This shaft turns the fork that lifts or presses down a pair of swinging tracks. A slip clutch limits its torque to 40 N m. Positions are along the shaft from the robot's mid-plane:

- 6802 bearings (15 mm bore, 5 mm wide) at 50–55 on both sides.
- Drive gear, 35.05 mm bore, from −49.3 to −40.3. It drives through a bought tolerance ring, 35 × 7 mm, which needs a groove 1 mm deep centred at −44.8.
- Gear case wall from −39.8 to −37.8, with a 24 mm hole that should keep its grease in.
- Plain bushes of a free-swinging link, 15 mm bore, from 25.8 to 37.8 on both sides.
- Fork and its hub, 15 mm bore with a 5 mm keyway, from −3 to 24.6.
- Two angle sensor hubs, 15 mm bore, from 38 to 50 and from −24.6 to −12.6, with a loose spacer between the second one and the fork.

We build 24 a year, for outdoor use.

Everything except the gear has a 15 mm bore, so the shaft is 15 mm over most of its 110 mm. All the large diameters sit together at the negative end, and the link, fork and sensors slide on from the other.

The clutch collar is 35 mm across and 9.5 mm long, with the ring's groove turned into it. The gear rides on the collar and is driven only through the ring. Next to it, a 23.7 mm step runs in the case wall's 24 mm hole. The 0.15 mm gap holds grease back without a rubbing seal.

The key seat is 25 mm long and 3 mm deep, from −3 to 22. Taking only the 12 mm left under it, 40 N m gives about 118 MPa in shear. I turn the shaft from 420 stainless bar sold hardened and tempered to 600 MPa yield, so no heat treatment follows to distort it.

The model, in build123d:

```python
"""Limiter shaft."""

import math
from build123d import *

BEARINGS = {6902: (15, 28, 7), 6802: (15, 24, 5), "F6802": (15, 24, 5), 6900: (10, 22, 6), 6800: (10, 19, 5), 698: (8, 19, 6), 6707: (35, 44, 5), 708: (8, 22, 7)}  # bore, outside, width
SHAFT_D = 15
KEY_W = 5
KEY_SEAT = 4.5
SPINE_Y = 50
NOSE_D = 17.5
BLADE_T = 6
LIMITER_W = 9
LIMITER_Y = 40.3
CLUTCH_D = 35
CLUTCH_W = 7
CLUTCH_WAVE = 1
GAP_SEAL_D = 24
SENSOR_L = 12


def chamfered(profile):
    """A turned outline (r, z); a third number breaks that corner."""
    points = []
    for before, corner, after in zip([profile[-1], *profile], profile, [*profile[1:], profile[0]]):
        if len(corner) == 2:
            points.append(tuple(corner))
            continue
        for other in (before, after):
            share = corner[2] / math.dist(corner[:2], other[:2])
            points.append(tuple(c + (o - c) * share for c, o in zip(corner[:2], other)))
    return points


def turned(profile):
    with BuildSketch(Plane.XZ) as sketch:
        with BuildLine():
            Polyline(chamfered(profile), close=True)
        make_face()
    return sketch.sketch


def key_seats(keys):
    with BuildSketch(Plane.YZ.offset(KEY_SEAT)) as slots:
        for z, length in keys:
            with Locations((0, z)):
                SlotOverall(length, KEY_W, rotation=90)
    return slots.sketch


LIMITER_END = SPINE_Y + BEARINGS[6802][2]
CLUTCH_Y, COLLAR_ENDS = -LIMITER_Y - LIMITER_W / 2, (0.4 - SPINE_Y, 0.2 - LIMITER_Y)
LIMITER_SHAFT = [
    (0, -LIMITER_END), (SHAFT_D / 2, -LIMITER_END, 0.5), (SHAFT_D / 2, -SPINE_Y), (NOSE_D / 2, -SPINE_Y), (NOSE_D / 2, COLLAR_ENDS[0]), (CLUTCH_D / 2, COLLAR_ENDS[0], 0.3),
    *[(CLUTCH_D / 2 - deep, CLUTCH_Y + side * CLUTCH_W / 2) for side, deep in ((-1, 0), (-1, CLUTCH_WAVE), (1, CLUTCH_WAVE), (1, 0))], (CLUTCH_D / 2, COLLAR_ENDS[1], 0.3),
    (GAP_SEAL_D / 2 - 0.15, COLLAR_ENDS[1]), (GAP_SEAL_D / 2 - 0.15, SENSOR_L - SPINE_Y, 0.3), (SHAFT_D / 2, SENSOR_L - SPINE_Y), (SHAFT_D / 2, LIMITER_END, 0.5), (0, LIMITER_END)]
LIMITER_KEYS = [((25 - BLADE_T) / 2, 25)]

with BuildPart() as shaft:
    revolve(turned(LIMITER_SHAFT))
    extrude(key_seats(LIMITER_KEYS), SHAFT_D, mode=Mode.SUBTRACT)

result = shaft.part
```
